This fixed base joins a painting robot's waist to its pedestal and lets the cables in; 400 are needed a year, for a booth with paint mist and wash water. From the centre of its underside it meets four M16 bolts on a 335 mm square with 12 mm dowels at (±130, 167.5), a reducer output facing down at 160 mm height with a 160 mm spigot and nine M12 threads on a 124 mm circle, a turret skirt turning at 166 mm height, a 19 mm cable loop rolling at 142 mm radius, and a plate with two plugs 302 mm behind. A battery box of 48 × 250 mm stands on the plug box at 133 mm height, its middle 278 mm behind, on two M6 screws and over a 20 mm hole for its lead. A V-ring on the base's 378 mm rim seals against the skirt, a zero pointer stands on two M5 screws at 151 mm height and 251 mm radius, and two cable clips and an earth screw sit on the floor inside. Tangentially at 213 mm radius behind, a slider 43 mm wide and 40 mm long moves ±41 mm between two rubber blocks 40 wide, 36 high and 50 mm long, with back corners rounded to 9.5 mm, which take 14 kN; the waist brings 3,000 N m in tilt and in twist.

One part must hold a reducer in the middle, leave a ring of free room round it, and carry a plug box and a stop. That is a cored shape, and at 400 a year a sand casting in grey iron suits it.

A hollow column, 192 mm outside with walls of 12 to 14 mm, carries the reducer. At 3,000 N m it sees about 10 MPa in plain bending, with more at its root, which has an 8 mm radius and a 22 mm floor. The column's 20 mm top is screwed from below. Between column and drum, 84 mm stay free for the rolling cable.

Only four pads under the foot are milled, so it sits without rocking. The stop's pocket is 44 mm wide, 36 mm deep and 2 × (41 + 20 + 50) = 222 mm long, so each block bears on solid iron over its full height. Holes in the floor drain the drum and the plug room. Without a drain, wash water would stand 36 mm deep in the stop's pocket, so each end wall has a 6 mm hole to the outside, its bottom 1 mm below the pocket's floor. It lies 18 mm behind the pocket's middle line, clear of the block's flat back and open to the gap round its rounded corner. The blocks' two M6 holes break through the pocket's 10 mm floor into the plug room, so their screws go in with threadlocker over their whole thread, which seals it as well, and get it afresh whenever a block is changed.

The part in CadQuery (millimetres):

```python
"""Base."""

import math
import cadquery as cq

OVERTRAVEL = dict(S=2, L=0.5, U=2)  # from the controller's limits to the buffers
STOCK = 3
DRAFT = 1.5
LEAD_IN = 0.5
PITCH = {5: 0.8, 6: 1}
CLEARANCE = {12: 13.5, 16: 18}
DRILL_POINT = 140
GLAND_DEPTH = 1.5
GLAND_WIDTH = 2.6
TOOLING_HOLE = 6
WAIST_BUFFER = (40, 36, 50)

# lengths of the reducer count from the seat of its flange toward the output
RV125 = dict(carrier_d=160, output=58, carrier_pcd=124, motor_gap=55)
CARRIER_SCREWS = 9
CARRIER_BORE = 20
FOOT, FOOT_PITCH, FOOT_HEIGHT, FOOT_RELIEF, FOOT_PAD = 375, 335, 22, 4, 90
DRUM_R, DRUM_WALL, DRUM_TOP = 192, 12, 163
BASE_FLOOR, CLIP_SEAT, BOX_FLOOR = 26, 27, 17  # the floor carries the column: 36 MPa at the shoulder's peak torque
COLUMN_R, COLUMN_ROOM_R, COLUMN_CEILING = 96, 82, 140
BOX_REAR, BOX_HALF, BOX_TOP, BOX_WALL = -302, 130, 133, 12
PLATE_SCREWS = [(y, z) for y in (-122, 0, 122) for z in (10.5, 126.5)]
DOG_R = 213
DOG = (26, 46, 12)
STOP_POCKET = (115, 151)
STOP_POCKET_WIDTH = 44
STOP_BED_HALF = 125
SLIDER_FOOT = 40
SLIDER_NOSE = 20
SLIDER_TRAVEL = math.ceil((SLIDER_NOSE + DOG[1]) / 2 + DOG_R * math.sin(math.radians(OVERTRAVEL["S"])))
BATTERY_BOX_X = -278
BATTERY_BOX_FEET = [(-8, -109), (8, 109)]
BATTERY_LEAD = (BATTERY_BOX_X + 7, 56)
LOOP_R = 142
FLOOR_CLIPS = (228, 305)
WAIST_MOTOR_Z = 273
WAIST_SEAT = WAIST_MOTOR_Z - RV125["motor_gap"]
WAIST_OUTPUT = WAIST_SEAT - RV125["output"]
ZERO_BLOCK_ANGLE, ZERO_BLOCK_R = -164, 220
TRUNK_D = 19
CLIP_BAND = 2


def polar(radius, angle, about=(0, 0)):
    return about[0] + radius * math.cos(math.radians(angle)), about[1] + radius * math.sin(math.radians(angle))


def level(z):
    return cq.Workplane("XY", origin=(0, 0, z))


def spun(profile):
    """A profile of (radius, level), revolved about Z."""
    return cq.Workplane("XZ").polyline(profile).close().revolve(360, (0, 0, 0), (0, 1, 0))


def drafted(width, length, radius, at, start, end, draft):
    """A rounded block between two levels that narrows toward the end."""
    inset = abs(end - start) * math.tan(math.radians(draft))
    first = cq.Sketch().rect(width, length).vertices().fillet(radius)
    last = cq.Sketch().rect(width - 2 * inset, length - 2 * inset).vertices().fillet(radius - inset)
    return (
        cq.Workplane("XY")
        .placeSketch(first.moved(cq.Location((*at, start))), last.moved(cq.Location((*at, end))))
        .loft(ruled=True)
    )


def inset_polygon(points, inset):
    """The corners of an anticlockwise polygon, moved inward by inset."""
    spots, corners = [cq.Vector(*p) for p in points], []
    for k, spot in enumerate(spots):
        a = (spot - spots[k - 1]).normalized()
        b = (spots[(k + 1) % len(spots)] - spot).normalized()
        corners.append(spot + cq.Vector(-a.y - b.y, a.x + b.x) * (inset / (1 + a.dot(b))))
    return corners


def point_length(d):
    return d / 2 / math.tan(math.radians(DRILL_POINT / 2))


def tapped(workplane, spots, m, depth):
    """Blind tapped holes down from a workplane, with the tap drill's point below the thread."""
    core, deep = m - PITCH[m], depth + 2 * PITCH[m]
    hole = spun([
        (0, 0), (m / 2, 0), (m / 2, -depth), (core / 2, -depth), (core / 2, -deep), (0, -deep - point_length(core)),
    ]).val()
    return workplane.pushPoints(spots).eachpoint(lambda loc: hole.moved(loc), True)


def clip_reach(d):
    """From a P-clip's screw to the middle of its eye."""
    return d / 2 + CLIP_BAND + 8


EARTH_AT = polar(118, 192)
FLOOR_CLIP_SCREWS = [polar(LOOP_R + 10 - clip_reach(TRUNK_D), angle) for angle in FLOOR_CLIPS]
BOX_DRAINS = [(-250, y) for y in (-90, 90)]
STOP_POCKET_END = SLIDER_TRAVEL + SLIDER_FOOT / 2 + WAIST_BUFFER[2]
WAIST_BUFFER_SCREW = (0, 12)
POCKET_R, ZERO_MATE_AT = 10.5, polar(ZERO_BLOCK_R + 31, ZERO_BLOCK_ANGLE)
STOP_POCKET_DRAIN = (-DOG_R - 18, STOP_POCKET[0] + 2)  # x and z: at the block's rounded corner, and 1 mm into the floor

# drum on its square foot
lean = math.tan(math.radians(1)) * DRUM_TOP
inner = DRUM_R - DRUM_WALL
drum = (
    spun([(0, FOOT_RELIEF), (DRUM_R, FOOT_RELIEF), (DRUM_R - lean, DRUM_TOP), (0, DRUM_TOP)])
    .edges(">Z").fillet(2)
)
foot = drafted(FOOT, FOOT, 20, (0, 0), FOOT_RELIEF, FOOT_HEIGHT + 2, DRAFT)
base = (
    drum.union(foot)
    .edges()
    .filter(lambda e: FOOT_RELIEF + 1 < e.Center().z < FOOT_HEIGHT + 3
            and math.hypot(e.Center().x, e.Center().y) < DRUM_R + 1)
    .fillet(4)
)

# connector box, blended into the drum and the foot
box_start = BOX_REAR - STOCK - 1
box = drafted(-100 - box_start, 2 * BOX_HALF + 2, 5, ((box_start - 100) / 2, 0), FOOT_RELIEF, BOX_TOP + 2, 1)
base = (
    base.union(box)
    .edges(cq.selectors.BoxSelector((-190, -BOX_HALF - 2, FOOT_RELIEF + 1), (-130, BOX_HALF + 2, BOX_TOP + 3)))
    .fillet(4)
)

sweep_in = [(-190, BOX_HALF - 1), (-137, BOX_HALF + 2), (-108, 156)]
sweep_outline = [(x, -y) for x, y in sweep_in] + sweep_in[::-1]
sweep_inset = (BOX_TOP + 2 - FOOT_HEIGHT) * math.tan(math.radians(1))
sweep_sections = [
    cq.Sketch()
    .face(cq.Wire.makePolygon(inset_polygon(sweep_outline, inset), close=True))
    .vertices(">>X[1]").fillet(60 + inset)
    .moved(cq.Location((0, 0, z)))
    for inset, z in ((0, FOOT_HEIGHT), (sweep_inset, BOX_TOP + 2))
]
base = base.union(cq.Workplane("XY").placeSketch(*sweep_sections).loft(ruled=True))

pad_at = (FOOT - FOOT_PAD - 1) / 2
for x in (-pad_at, pad_at):
    for y in (-pad_at, pad_at):
        base = base.union(drafted(FOOT_PAD, FOOT_PAD, 20, (x, y), FOOT_RELIEF, 0, 3))

# bed of the waist stop, and the foot of the waist's zero mark
base = base.union(drafted(101, 2 * STOP_BED_HALF, 22, (-200.5, 0), BOX_TOP, STOP_POCKET[1], 3))

# room for the harness loop round the column
loop_room = (
    level(BASE_FLOOR).circle(inner).circle(COLUMN_R).extrude(DRUM_TOP + 1 - BASE_FLOOR)
    .faces("<Z").edges(cq.selectors.RadiusNthSelector(0)).fillet(8)
    .faces("<Z").edges(cq.selectors.RadiusNthSelector(-1)).fillet(16)
)
column_room = (
    spun([(0, 0), (COLUMN_ROOM_R + 2, 0), (COLUMN_ROOM_R, COLUMN_CEILING - 2), (0, COLUMN_CEILING - 2)])
    .edges(">Z").fillet(6)
)
base = (
    base.cut(loop_room)
    .union(level(DRUM_TOP).circle(COLUMN_R).extrude(WAIST_OUTPUT + 4 - DRUM_TOP))
    .cut(column_room)
)

# clip seats and bare earth land
boss = spun([(0, BASE_FLOOR - 1), (13, BASE_FLOOR - 1), (12, CLIP_SEAT), (0, CLIP_SEAT)])
for x, y in (*FLOOR_CLIP_SCREWS, EARTH_AT):
    base = base.union(boss.translate((x, y, 0)))

# connector room, and its window into the drum
ceiling = BOX_TOP - BOX_WALL
room = (
    cq.Workplane("YZ", origin=(BOX_REAR - 10, 0, (BOX_FLOOR + ceiling) / 2))
    .rect(2 * (BOX_HALF - BOX_WALL - 2), ceiling - BOX_FLOOR)
    .extrude(-120 - (BOX_REAR - 10))
    .edges("|X").fillet(8)
)
bed = (
    cq.Workplane("XZ", origin=(0, BOX_HALF, 0))
    .polyline([(-260, ceiling), (-244, STOP_POCKET[0] - 10), (-100, STOP_POCKET[0] - 10), (-100, BOX_TOP), (-260, BOX_TOP)])
    .close()
    .extrude(2 * BOX_HALF)
    .edges(cq.selectors.NearestToPointSelector((-244, 0, STOP_POCKET[0] - 10))).fillet(8)
)
room = room.cut(bed).cut(level(0).circle(DRUM_R - 2).extrude(DRUM_TOP))
window = (
    cq.Workplane("YZ", origin=(-200, -65, (BASE_FLOOR + 6 + 96) / 2))
    .rect(80, 96 - BASE_FLOOR - 6)
    .extrude(65)
    .edges("|X").fillet(12)
)
base = base.cut(room).cut(window)

# connector face and battery box land
base = base.cut(cq.Workplane("YZ", origin=(BOX_REAR, 0, 0)).rect(400, 400).extrude(-10))
base = base.cut(
    cq.Workplane("XY")
    .box(BATTERY_BOX_X + 27 - (BOX_REAR - 30), 320, STOCK, centered=(False, True, False))
    .translate((BOX_REAR - 30, 0, BOX_TOP))
)

# stop pocket and its drains
stop_pocket = (
    cq.Workplane("XY", origin=(-DOG_R, 0, STOP_POCKET[0]))
    .rect(STOP_POCKET_WIDTH, 2 * STOP_POCKET_END)
    .extrude(STOP_POCKET[1] - STOP_POCKET[0])
    .edges("|Z").fillet(POCKET_R)
)
drain_end = STOP_POCKET_END - POCKET_R
drain = (
    cq.Workplane("YZ", origin=(STOP_POCKET_DRAIN[0], 0, STOP_POCKET_DRAIN[1]))
    .polyline([
        (drain_end - point_length(TOOLING_HOLE), 0), (drain_end, TOOLING_HOLE / 2),
        (BOX_HALF, TOOLING_HOLE / 2), (BOX_HALF, 0),
    ])
    .close()
    .revolve(360, (0, 0, 0), (1, 0, 0))
)
base = base.cut(stop_pocket).cut(drain).cut(drain.mirror("XZ"))

# carrier pilot: an H7 bore with a lead-in chamfer
pilot_r, column_top = RV125["carrier_d"] / 2, WAIST_OUTPUT + 4
base = base.cut(spun([
    (0, WAIST_OUTPUT), (pilot_r, WAIST_OUTPUT), (pilot_r, column_top - LEAD_IN),
    (pilot_r + LEAD_IN, column_top), (0, column_top),
]))

# carrier screws and their seats
carrier_r = RV125["carrier_pcd"] / 2
base = (
    base
    .cut(level(COLUMN_CEILING - 10).polarArray(carrier_r, 0, 360, CARRIER_SCREWS).circle(11).extrude(10))
    .cut(level(COLUMN_CEILING - 10).circle(11).extrude(10))
    .cut(level(COLUMN_CEILING - 1).polarArray(carrier_r, 0, 360, CARRIER_SCREWS)
         .circle(CLEARANCE[12] / 2).extrude(WAIST_OUTPUT - COLUMN_CEILING + 1))
)

# waist grease port, with its O-ring gland: fresh grease must pass the gears to reach the motor's side
base = (
    base
    .cut(level(WAIST_OUTPUT).circle(CARRIER_BORE / 2 + GLAND_WIDTH).extrude(-GLAND_DEPTH))
    .cut(level(WAIST_OUTPUT).circle(3).extrude(COLUMN_CEILING - 3 - WAIST_OUTPUT))
)

# foot bolts, their seats, and dowel holes
base = (
    base
    .cut(level(FOOT_HEIGHT).rarray(FOOT_PITCH, FOOT_PITCH, 2, 2).circle(16).extrude(2))
    .cut(level(0).rarray(FOOT_PITCH, FOOT_PITCH, 2, 2).circle(CLEARANCE[16] / 2).extrude(FOOT_HEIGHT + 2))
    .cut(level(0).rarray(260, FOOT_PITCH, 2, 2).circle(6).extrude(FOOT_HEIGHT + 3))
)

# tooling holes and connector room drains
base = (
    base
    .cut(level(FOOT_RELIEF).polarArray(LOOP_R, 0, 360, 4).circle(TOOLING_HOLE / 2).extrude(BASE_FLOOR + 1 - FOOT_RELIEF))
    .cut(level(FOOT_RELIEF).pushPoints(BOX_DRAINS).circle(TOOLING_HOLE / 2).extrude(BOX_FLOOR + 1 - FOOT_RELIEF))
)

# the buffer screws' holes open into the plug room: threadlocker over the whole thread seals them
buffer_screws = [(-DOG_R, hand * (STOP_POCKET_END - WAIST_BUFFER_SCREW[1])) for hand in (-1, 1)]
base = base.cut(level(STOP_POCKET[0]).pushPoints(buffer_screws).circle(3).extrude(-12))

# battery lead and battery box screws
battery_box_screws = [(BATTERY_BOX_X + x, y) for x, y in BATTERY_BOX_FEET]
base = (
    base
    .cut(level(BOX_TOP).pushPoints([BATTERY_LEAD]).circle(10).extrude(-BOX_WALL - 2))
    .cut(level(BOX_TOP).pushPoints(battery_box_screws).circle(3).extrude(-14))
)

# zero block, clip, earth and connector plate screws
zero_block_screws = [polar(6, ZERO_BLOCK_ANGLE + turn, ZERO_MATE_AT) for turn in (-90, 90)]
connector_face = cq.Workplane(cq.Plane(origin=(BOX_REAR, 0, 0), xDir=(0, -1, 0), normal=(-1, 0, 0)))
base = (
    base
    .cut(tapped(level(STOP_POCKET[1]), zero_block_screws, 5, 11))
    .cut(tapped(level(CLIP_SEAT), FLOOR_CLIP_SCREWS, 6, 12))
    .cut(tapped(level(CLIP_SEAT), [EARTH_AT], 5, 11))
    .cut(tapped(connector_face, PLATE_SCREWS, 5, 11))
)

result = base
```
